Three identical gears link motor and output in a small 55:1 gearmotor. Design the one gear that serves in all three places.

- Two parallel 1.5 mm pins, 10.25 mm apart. The first, in line with the motor pinion's mesh, takes two gears between faces at heights 0 and 10.05. The second takes one, between 2.5 and 7.55.
- Input: motor pinion, 11 teeth, module 0.5, 20 degrees, profile shift +0.4, at heights 0.05 to 2.55, also 10.25 mm from the first pin.
- Output: gear of 30 teeth, shift −0.4, on the second pin's axis, at heights 7.55 to 9.95. It takes 0.13 N m when a wheel is blocked.
- Housing walls stand 8.4 mm from the pins' axes, and two screw bosses 8.0 mm from the second pin's. A boss 3.8 mm in diameter surrounds the second pin up to height 2.5.
- Greased once, for life.
- 60,000 a year.

Four equal stages of 30:11 give 55.3:1, so each gear carries a 30-tooth wheel and an 11-tooth pinion. Eleven teeth would be undercut without a shift of about 0.35. The +0.4 on the pinion cures that, and −0.4 on the wheel keeps the centres at 10.25 mm.

The wheel is 2 mm thick and the whole gear 4.9 mm high, so two stack on one pin with a little end play. At 15.6 mm over the tips, the wheel clears the other pin's boss by 0.55 mm.

The last pinion carries 0.13 N m / 7.5 mm = 17.3 N. Over 2.4 mm of face, with a form factor of about 0.3, that is about 48 MPa, more than I would ask of acetal for long. Zinc bears it easily.

The pinion's teeth run right up to the wheel, where a hob has no run-out, so the gear is die-cast. It is gated in the middle, and drilling the 1.55 mm bore removes the gate.

The model, in FreeCAD:

```python
"""Compound gear."""

import FreeCAD as App
import Part
from FreeCAD import Vector
from math import acos, cos, pi, radians, sin, tan

MODULE, PRESSURE_ANGLE, SHIFT, BACKLASH = 0.5, 20, 0.4, 0.05
PINION_TEETH = 11
WHEEL_TEETH = 30
GEAR_STEP = 2.5
WHEEL_FACE = 2
END_PLAY = 0.1
COMPOUND_H = 2 * GEAR_STEP - END_PLAY
GEAR_BORE = 1.55


def tip_radius(teeth, shift):
    return MODULE * (teeth / 2 + 1 + shift)


def gear_outline(teeth, shift):
    """Involute spur teeth, one of them on +x."""
    angle = radians(PRESSURE_ANGLE)
    base, tip = MODULE * teeth / 2 * cos(angle), tip_radius(teeth, shift)
    root = tip - 2.25 * MODULE
    middle = (base + tip) / 2

    def flank(r, tooth, way):
        roll = acos(min(1, base / r))
        half = (pi / 2 + 2 * shift * tan(angle) - BACKLASH / MODULE) / teeth + tan(angle) - angle - tan(roll) + roll
        turn = 2 * pi * tooth / teeth + way * half
        return Vector(r * cos(turn), r * sin(turn), 0)

    outline = []
    for k in range(teeth):
        outline += [
            Part.LineSegment(flank(root, k, -1), flank(base, k, -1)),
            Part.Arc(flank(base, k, -1), flank(middle, k, -1), flank(tip, k, -1)),
            Part.Arc(flank(tip, k, -1), flank(tip, k, 0), flank(tip, k, 1)),
            Part.Arc(flank(tip, k, 1), flank(middle, k, 1), flank(base, k, 1)),
            Part.LineSegment(flank(base, k, 1), flank(root, k, 1)),
            Part.Arc(flank(root, k, 1), flank(root, k + 0.5, 0), flank(root, k + 1, -1)),
        ]
    return Part.Face(Part.Wire([curve.toShape() for curve in outline]))


large, small = gear_outline(WHEEL_TEETH, -SHIFT), gear_outline(PINION_TEETH, SHIFT)
gear = large.extrude(Vector(0, 0, WHEEL_FACE))
gear = gear.fuse(small.extrude(Vector(0, 0, COMPOUND_H))).removeSplitter()
gear = gear.cut(Part.makeCylinder(GEAR_BORE / 2, COMPOUND_H + 2, Vector(0, 0, -1)))

result = gear
Part.show(result)
```
